- Holds the bearings of a wrist pinion in their bore; a robot has two such pinions.
- Datum: the rear face of the rear bearing's outer ring, distances rearward.
- The bearing is 28 mm across outside. Only its outer ring may be touched, outside 22 mm diameter.
- Behind it the case has an M30 × 1 thread, 9 mm long. A gear spins from 11.5 mm on; its hub, 17 mm across, reaches forward through the part to the bearing.
- The pinion pushes rearward with up to 2.1 kN, and the push reverses. The outer rings must never shift, so the part is tightened to 70 N·m.
- A brass-tipped M4 screw in the case presses on the part's thread, 5 mm from the datum.
- In grease. 3,000 a year.

A threaded ring clamps the outer rings without taking any room beside the bore. It is turned from C45 bar and blackened.

At 70 N·m on an M30 × 1 thread it presses with about 70 / (0.2 × 0.03) = 11.7 kN, more than five times the pinion's thrust. The nose that presses on the bearing runs from 22 to 27.6 mm diameter, so it touches the outer ring alone, at 54 MPa.

The ring is 9 mm long and ends flush with the case, 2.5 mm short of the gear. Its 19 mm bore gives the spinning hub 1 mm all round.

There is no room for a hexagon, so the rear face has six holes, 2.5 mm across and 4 mm deep, on a 24 mm circle. The spanner must have six pins: each then carries 970 N, while two pins alone would take 2.9 kN each, some 590 MPa of shear.

CAD program (CadQuery, mm):

```python
"""Pinion lock ring. Z runs forward along the pinion's axis: the datum, the rear face of the bearing's outer ring, is at Z = -114, and the ring's own rear face at Z = -123."""

import cadquery as cq

GEAR_ROOM_FLOOR = -123
REAR_TAPER = -114
LOCK_THREAD = 30
LOCK_RING = ((9.5, GEAR_ROOM_FLOOR), (LOCK_THREAD / 2 - 0.6, GEAR_ROOM_FLOOR), (LOCK_THREAD / 2, GEAR_ROOM_FLOOR + 0.6), (LOCK_THREAD / 2, REAR_TAPER - 3.6), (13.8, REAR_TAPER - 2.4), (13.8, REAR_TAPER),
             (11, REAR_TAPER), (11, REAR_TAPER - 1), (9.5, REAR_TAPER - 1))

ring = cq.Workplane("XZ").polyline(LOCK_RING).close().revolve(360, (0, 0), (0, 1))

# for a pin spanner
LOCK_RING_HOLES = (
    cq.Workplane("XY", origin=(0, 0, GEAR_ROOM_FLOOR))
    .polarArray(24 / 2, 0, 360, 6)
    .circle(2.5 / 2)
    .extrude(4)
)

result = ring.cut(LOCK_RING_HOLES)
```
